Inside a painting arm's wrist, a short shaft takes the drive from a mitre gear to the last reducer.

Positions along the shaft, from the point where the gears' axes cross:
- mitre gear, 8 mm bore, back face at 18 mm, M3 set screw at 14.8 mm;
- two ball bearings, 8 × 16 × 5, at 18 to 23 and 43 to 48 mm, with a spacer between their inner rings, which are 10.6 mm across;
- the reducer's input hub, 8 mm bore, from 58.5 to 69.5 mm, M3 set screw at 60.75 mm.

Peak torque is 0.68 N m in both directions, at up to 2,800 rpm. The gears push along the shaft with about 20 N. Gear and hub must come off again for service. Grease all round. 300 a year.

Every bought piece on this shaft has an 8 mm bore, so it is 8 mm across with a single collar, turned from C45. At 0.68 N m the shear stress is 16 × 680 / (π × 8³) = 7 MPa, and little more at the flats, so strength is no issue.

The collar is 10.4 mm across, 0.2 mm less than the bearing's inner ring, so it doesn't touch the seal beside it. It fills the 10.5 mm between the outer bearing and the reducer's hub. It sets the hub's place and takes thrust one way; the mitre gear's back takes it the other way. The gear end is free of shoulders, so bearings, spacer and gear all slide on from there.

Two flats, 0.5 mm deep and 4 mm long, are milled under the set screws. A screw on a round shaft would raise a burr that jams the gear when it is pulled off. The shaft is 60.5 mm long, from 9 mm to the end of the hub.

The model, in CadQuery:

```python
"""The shaft that drives the wrist's last reducer. z = 0 is its gear end, 9 mm from the point where the gears' axes cross; z points to the reducer."""

import cadquery as cq

WRIST_SHAFT = 8
FLAT_R, FLAT_LENGTH = WRIST_SHAFT / 2 - 0.5, 4  # each set screw in the wrist bears on a flat
SMALL_WIDTH = 5
SMALL_RING = 10.4
SHAFT_START = 9
WAVE_X = 63
WAVE = 6.5
WAVE_HUB = 4.5
CARTRIDGE_SEAT = 43
EDGE = 0.3
COLLAR_START = CARTRIDGE_SEAT + SMALL_WIDTH - SHAFT_START
COLLAR_LENGTH = WAVE_X - WAVE_HUB - CARTRIDGE_SEAT - SMALL_WIDTH
LENGTH = COLLAR_START + COLLAR_LENGTH + WAVE_HUB + WAVE

MITRE_SCREW_Z = 14.8
WAVE_SCREW_Z = -WAVE_HUB / 2
J6_SHAFT_FLATS = [MITRE_SCREW_Z - SHAFT_START, WAVE_X + WAVE_SCREW_Z - SHAFT_START]

collar = (
    cq.Workplane("XY", origin=(0, 0, COLLAR_START))
    .circle(SMALL_RING / 2)
    .extrude(COLLAR_LENGTH)
    .edges("%CIRCLE")
    .chamfer(EDGE)
)

# flats on the +y side
flats = (
    cq.Workplane("XY")
    .pushPoints([(0, FLAT_R, z) for z in J6_SHAFT_FLATS])
    .box(2 * WRIST_SHAFT, WRIST_SHAFT - FLAT_R, FLAT_LENGTH, centered=(True, False, True))
)

shaft = (
    cq.Workplane("XY")
    .circle(WRIST_SHAFT / 2)
    .extrude(LENGTH)
    .edges("%CIRCLE")
    .chamfer(EDGE)
    .union(collar)
    .cut(flats)
)

result = shaft
```
